The tail cone joins a drone's fuselage to its rear motor mount. Distances run aft from the seam with the fuselage.

- Fuselage: 120 mm outside, 117 mm bore. It has 3.4 mm screw holes 7.5 mm ahead of the seam, at 90° and 150° from the top on each side. M3 screws pass through them into anchor nuts bonded inside the cone.
- The first frame inside stands 19 mm ahead of the seam and needs a stop. Its aft edge is chamfered 1.5 mm, which leaves a flat face of 113.6 mm diameter. A notch in its lowest point, 10.2 mm wide and 3 mm deep, must be held upright.
- Motor mount: 70 mm diameter, at 182 mm. A firewall disc of 66.8 mm diameter is bonded inside the cone's end, and its 61.2 mm spigot comes through flush, 1.2 mm long.

Motor and propeller weigh about 0.35 kg, push with 25 N and see 10 g in a landing. Cooling air and motor leads pass inside. Every gram here upsets the balance. We build 200 a year.

Weight decides this part. A 10 g landing hangs 34 N about 205 mm behind the seam, some 7 N m. In a shell of 59 mm radius and 1.2 mm wall that is about 0.5 MPa, so the wall can be as thin as the mould fills. I take 1.2 mm ABS, injection-moulded; 200 a year justify a simple tool for the cone and another for its spigot. The cone's inside narrows all the way aft, so one core pulls out forward.

In one piece with the spigot, that core would have to pass a 113.5 mm bore, so the wall would be 1.2 mm only from 63 mm aft, and thicken to 3.4 mm at the seam. This would add about 37 g, some 40% of the part, and so thick a wall is prone to sink marks. The spigot is therefore a separate moulded ring, bonded 10 mm deep into the cone, which is 1.2 mm throughout. That saves some 30 g, and the bond sees under 0.1 MPa in the landing. A jig sets the ring's reach while it is bonded. The model shows the two bonded, as one solid.

A 19 mm spigot enters the fuselage with 0.2 mm of play a side. It tapers slightly for entry. It also stops the frame. With its end bored to 113.5 mm it would meet the frame's flat face on only 0.05 mm, less than the play, so the frame's chamfer could slip inside. The ring therefore narrows to a 111.5 mm bore over its front 2 mm, which gives the frame a 1 mm land; the ring's own core pulls out aft. A tongue 10 mm wide and 5 mm long stands on its lower edge and sets the frame upright in its notch. Four 3.4 mm holes through the spigot are drilled in a jig, which saves side cores.

At the aft end a 1.2 mm lip surrounds a 61.4 mm opening. The firewall is bonded against the lip and its spigot fills the opening, so the motor mount's screws clamp the firewall and no ABS.

The model, in build123d:

```python
"""Tail cone."""

from build123d import *

GLUE = 0.1  # bond line
CLEAR = {2: 2.2, 2.2: 2.5, 3: 3.4, 4: 4.5}  # clearance holes
BODY_R = 60
TAIL = [(0, 60), (30, 59.3), (63, 57.2), (108, 51.7), (152, 42.8), (182, 35)]
TAIL_WALL = 1.2
TAIL_SPIGOT = 19
SPIGOT_R = 58.3
SPIGOT_WALL = 1.3
SPIGOT_TAPER = 0.25
SPIGOT_SEAT = 10  # how deep the spigot's ring is bonded into the cone
SPIGOT_LAND = (2, 1)  # length and depth of the ring's front lip, which stops the frame
KEEL_KEY = (5, 10)
CONE_SCREW_INSET = 7.5
TAIL_SCREWS = (90, 150, -150, -90)  # degrees from the top
BUSH_D = 6
FIREWALL_SPIGOT_R = 30.6


def on_skin(x, angle, r=BODY_R):
    """A place on the fuselage, z outward; the angle runs from the top toward +Y."""
    return Rot(-angle, 0, 0) * Pos(x, 0, r)


def cone_curve(rows, depth=0):
    """The cone's outline, or the line that lies depth inside it."""
    closed = rows[-1][1] == 0
    last = (0, -1) if closed else (rows[-1][0] - rows[-2][0], 1.1 * (rows[-1][1] - rows[-2][1]))
    outside = Edge.make_spline([Vector(*p) for p in rows], [Vector(1, -0.04 if closed else -0.015), Vector(*last)])
    if not depth:
        return outside
    places = [k / 16 for k in range(17)]
    return Edge.make_spline([outside @ t + (outside % t).cross(Vector(0, 0, 1)) * depth for t in places], [outside % 0, outside % 1])


def crossing(edge, axis, value):
    """Where along an edge (0 to 1) its X or Y has that value."""
    low, high = 0.0, 1.0
    along = Vector(1, 0, 0) if axis == "X" else Vector(0, 1, 0)
    rising = (edge @ 1).dot(along) > (edge @ 0).dot(along)
    for _ in range(24):
        middle = (low + high) / 2
        low, high = (middle, high) if ((edge @ middle).dot(along) < value) == rising else (low, middle)
    return low


SPIGOT_BORE_R = SPIGOT_R - SPIGOT_TAPER - SPIGOT_WALL


def cone_outside(rows):
    """A cone along +X, solid."""
    length, end_r = rows[-1]
    with BuildPart() as cone:
        with BuildSketch():
            with BuildLine():
                add(cone_curve(rows))
                Polyline(rows[0], (0, 0), (length, 0))
                if end_r:
                    Line((length, 0), rows[-1])
            make_face()
        revolve(axis=Axis.X)
    return cone.part


def cone_room(rows, wall):
    length, end_r = rows[-1]
    inside = cone_curve(rows, wall)
    inside = inside.trim(0, crossing(inside, "X", length - wall) if end_r else crossing(inside, "Y", BUSH_D / 2))
    with BuildPart() as room:
        with BuildSketch() as section:
            with BuildLine():
                add(inside)
                Polyline(inside @ 0, (-1, (inside @ 0).Y), (-1, 0), ((inside @ 1).X, 0), inside @ 1)
            make_face()
            if end_r:
                fillet(section.vertices().sort_by_distance(inside @ 1)[0], 0.5)
        revolve(axis=Axis.X)
    return room.part


def keel_key():
    """The tongue on the tail spigot that sets the frames upright."""
    with BuildPart() as key:
        with BuildSketch(Plane.YZ.offset(-TAIL_SPIGOT)):
            Circle(SPIGOT_R - SPIGOT_TAPER - 0.4)
            Circle(SPIGOT_BORE_R, mode=Mode.SUBTRACT)
            Rectangle(KEEL_KEY[1], BODY_R, align=(Align.CENTER, Align.MAX), mode=Mode.INTERSECT)
        extrude(amount=-KEEL_KEY[0])
        with BuildSketch(Plane.XY.offset(-BODY_R)) as plan:
            Trapezoid(KEEL_KEY[1], KEEL_KEY[0], 80, rotation=90, align=(Align.CENTER, Align.MIN))
        extrude(Pos(-TAIL_SPIGOT, 0, 0) * plan.sketch, amount=BODY_R, mode=Mode.INTERSECT)
    return key.part


def spigot_ring():
    """The spigot that enters the centre body: a moulding of its own, one bond line inside the cone.
    It is drawn through the bond line and as far again into the wall, so that the bonded pair is one solid."""
    seat = cone_curve(TAIL, TAIL_WALL + GLUE)
    start, end = [seat @ crossing(seat, "X", x) for x in (1, SPIGOT_SEAT)]
    lip, lip_r = SPIGOT_LAND[0] - TAIL_SPIGOT, SPIGOT_BORE_R - SPIGOT_LAND[1]
    with BuildPart() as ring:
        with BuildSketch():
            Polygon((-TAIL_SPIGOT, lip_r), (lip, lip_r), (lip, SPIGOT_BORE_R), (end.X, end.Y - SPIGOT_WALL), (end.X, end.Y + 2 * GLUE), (start.X, start.Y + 2 * GLUE),
                    (0, SPIGOT_R), (0.5 - TAIL_SPIGOT, SPIGOT_R - SPIGOT_TAPER), (-TAIL_SPIGOT, SPIGOT_R - SPIGOT_TAPER - 0.4), align=None)
        revolve(axis=Axis.X)
        add(keel_key())
    return ring.part


def firewall_seat():
    """The opening in the tail cone's end that the firewall's spigot fills."""
    with BuildPart() as seat:
        with BuildSketch(Plane.YZ.offset(TAIL[-1][0])):
            Circle(FIREWALL_SPIGOT_R + GLUE)
        extrude(amount=-2 * TAIL_WALL)
    return seat.part


def tail_moulding():
    with BuildPart() as cone:
        add(cone_outside(TAIL))
        add(cone_room(TAIL, TAIL_WALL), mode=Mode.SUBTRACT)
        add(firewall_seat(), mode=Mode.SUBTRACT)
    return cone.part


moulding = tail_moulding()
angles = TAIL_SCREWS

with BuildPart() as cone:
    add(moulding)
    add(spigot_ring())
    with Locations(*[on_skin(-CONE_SCREW_INSET, a, SPIGOT_R) for a in angles]):
        Cylinder(CLEAR[3] / 2, 6, mode=Mode.SUBTRACT)

result = cone.part
```
